Inside a robot's forearm, a long thin shaft carries the drive for turning the tool. It runs inside a tube that turns independently.

Positions are in mm from the tube's motor end.

- Tube: bore 17, length 1,140.
- Ball bearings with a 10 mm bore sit in the tube's ends, centred at 2.5 and 1,137.
- A spur gear, bore 10, occupies −20 to 0. A bevel gear, bore 10, starts at 1,140; the shaft must end by 1,156, short of a crossing shaft. Both gears have 3 mm keyways.
- Peak torque is 2.9 N m, at up to 2,940 rpm, in both directions.
- The shaft must not whip or knock in the tube. Light supports may run in the tube's bore.
- The shop's lathe can't take a piece this long.
- 20 a year.

Torque is no problem for a 10 mm shaft: 2.9 N m gives about 15 MPa in the full section and about 20 across a 3 mm hole. Whirling is the problem. Held only at its ends, 1,134 mm apart, a 10 mm steel shaft whirls at about 940 rpm, and it must run at 2,940.

I therefore give it two 3 mm cross holes, at 404 and 784 mm, to pin on plastic bushes that run in the tube's bore. Once the bushes bear on the tube, the longest free span is about 400 mm, and its whirling speed about 7,500 rpm.

One diameter from end to end avoids the lathe. The shaft is sawn from C45 bar to 1,176 mm and ground to fit bearings and gears. Each end has a milled keyseat, 3 mm wide, 14 long and 1.8 deep. The gears bear on the bearings, the bevel gear through a 0.5 mm shim, so no shoulder is needed.

CAD program (CadQuery, mm):

```python
"""Drive shaft, along X toward the bevel gear. The tube's motor end, from which the brief measures, lies at x = -176."""

import cadquery as cq

FORE_L = 1100
TOP_PAD = -123
GEAR_FACE = 10
GEAR_HUBS = (19, 10)
GEAR_PLATE_T = 24
SHAFT_D = 10
STEADY_X = (220, 600)
GEAR_FLOOR = TOP_PAD - GEAR_PLATE_T
TUBE_START = GEAR_FLOOR - GEAR_HUBS[0] - GEAR_FACE
SHAFT_START = TUBE_START - GEAR_HUBS[1] - GEAR_FACE
CROSS_X = -107
CROSS_END = 13
SHAFT_END = FORE_L + CROSS_X - CROSS_END

# A parallel key to DIN 6885: its width and length, and how far over the axis its seat's floor lies.
KEY_W, KEY_LENGTH, KEY_FLOOR = 3, 14, SHAFT_D / 2 - 1.8

SHAFT_KEYS = (SHAFT_START + 10, SHAFT_END - 8.5)
STEADY_L = 16
SHAFT_PINS = [(x + STEADY_L / 2, 0) for x in STEADY_X]
PIN_D = 3

shaft = (
    cq.Workplane("YZ", origin=(SHAFT_START, 0, 0))
    .circle(SHAFT_D / 2)
    .extrude(SHAFT_END - SHAFT_START)
)

keyseats = (
    cq.Workplane("XY", origin=(0, 0, KEY_FLOOR))
    .pushPoints([(x, 0) for x in SHAFT_KEYS])
    .slot2D(KEY_LENGTH, KEY_W)
    .extrude(KEY_W)
)

pin_holes = (
    cq.Workplane("XY")
    .pushPoints(SHAFT_PINS)
    .circle(PIN_D / 2)
    .extrude(SHAFT_D, both=True)
)

result = shaft.cut(keyseats).cut(pin_holes)
```
